A toothed rack drives the carriage along a gantry robot's beam. It rests on a row of seats, and this part fills the last 250 mm of that row.

Lengths run from the part's end, widths from the rack's pitch line towards its back:
- Rack: 29 × 29 mm, back at 26 mm, foot 20 mm above the beam's steel face.
- M8 screws at 62.5 and 187.5 mm, width 17 mm, reaching 10 mm below the foot.
- One 8 mm dowel at 125 mm, width 17 mm, entering 11 mm.
- The pinion's teeth reach 3 mm past the pitch line and 1 mm below the rack's foot.
- A rail's seat begins 41 mm behind the pitch line.
- The rail's guide blocks are run on past this pad at assembly. Their near side lies 34 mm behind the pitch line, and their underside 18 mm above the beam's face.
- Peak force: 4.3 kN along the rack and 1.6 kN towards its back.
- 30 a year.

The rack must lie straight and not slide, and the pinion pushes it backwards whenever it drives. So the pad gets a shoulder behind the rack. It is S235 square bar, 25 × 25 mm, sawn to 250 mm and welded to the beam, then milled and ground to the 20 mm seat. This leaves a shoulder 6 mm wide and 5 mm high that takes the 1.6 kN.

The pad runs from 7 to 32 mm behind the pitch line. That keeps it 4 mm clear of the pinion's teeth and 9 mm from the rail's seat. The guide blocks pass its shoulder with only 2 mm to spare, so the shoulder can't grow wider. The two M8 threads are blind, 12.5 mm deep, and their drill points stay inside the pad.

Along the rack, even the dowel alone would hold: 4300 N / 50 mm² = 86 MPa. Its hole is reamed 0.02 mm undersize, so the dowel stays in the pad when the rack comes off.

CAD program (CadQuery, mm):

```python
"""Y rack end pad."""

import cadquery as cq

LEDGE, RACK_LEDGE_H = 6, 5  # width and height of the shoulder behind the rack
Y_RACK_PAD_L = 625
PITCH = {5: 0.8, 6: 1, 8: 1.25, 10: 1.5, 12: 1.75, 16: 2, 20: 2.5}
PRESS = 0.02  # a dowel's tight hole is reamed so much under its size


def row(length, pitch):
    """Evenly spaced stations, centred on a length."""
    count = int((length - 30) // pitch) + 1
    return [(length - (count - 1) * pitch) / 2 + k * pitch for k in range(count)]


RACK_BACK = 26
RACK_HOLE = 17
RACK_SCREW_PITCH = 125
RACK_PAD_W = 25
RACK_DOWEL, RACK_DOWEL_DEPTH = (RACK_SCREW_PITCH, RACK_HOLE), 11  # one in each pad


def rack_bed(length):
    """Where the row of pads under a rack begins, and how long it is."""
    screws = row(length, RACK_SCREW_PITCH)
    return screws[0] - RACK_SCREW_PITCH / 2, len(screws) * RACK_SCREW_PITCH


Y_RACK_L = 2150
RACK_PAD = 20


def blind(d, depth):
    """A blind thread; the drill goes deeper and leaves its point."""
    core = round(d - PITCH[d] + 0.01, 1)
    floor = depth + 3
    return (
        cq.Workplane("XZ")
        .polyline([(0, 0), (d / 2, 0), (d / 2, -depth), (core / 2, -depth), (core / 2, -floor), (0, -floor - 0.3 * core)])
        .close()
        .revolve(360, (0, 0), (0, 1))
    )


def ledged(length, back, width, seat, top):
    """A pad along X, whose seat ends in a shoulder at y = back."""
    edge = back + LEDGE
    return (
        cq.Workplane("YZ")
        .polyline([(edge - width, 0), (edge, 0), (edge, top), (back, top), (back, seat), (edge - width, seat)])
        .close()
        .extrude(length)
    )


length = rack_bed(Y_RACK_L)[1] % Y_RACK_PAD_L
height = RACK_PAD

part = ledged(length, RACK_BACK, RACK_PAD_W, height, height + RACK_LEDGE_H)
for x in row(length, RACK_SCREW_PITCH):
    part = part.cut(blind(8, 12.5).translate((x, RACK_HOLE, height)))

result = (
    part.copyWorkplane(cq.Workplane("XY", origin=(0, 0, height)))
    .pushPoints([RACK_DOWEL])
    .hole(8 - PRESS, RACK_DOWEL_DEPTH + 3)
)
```
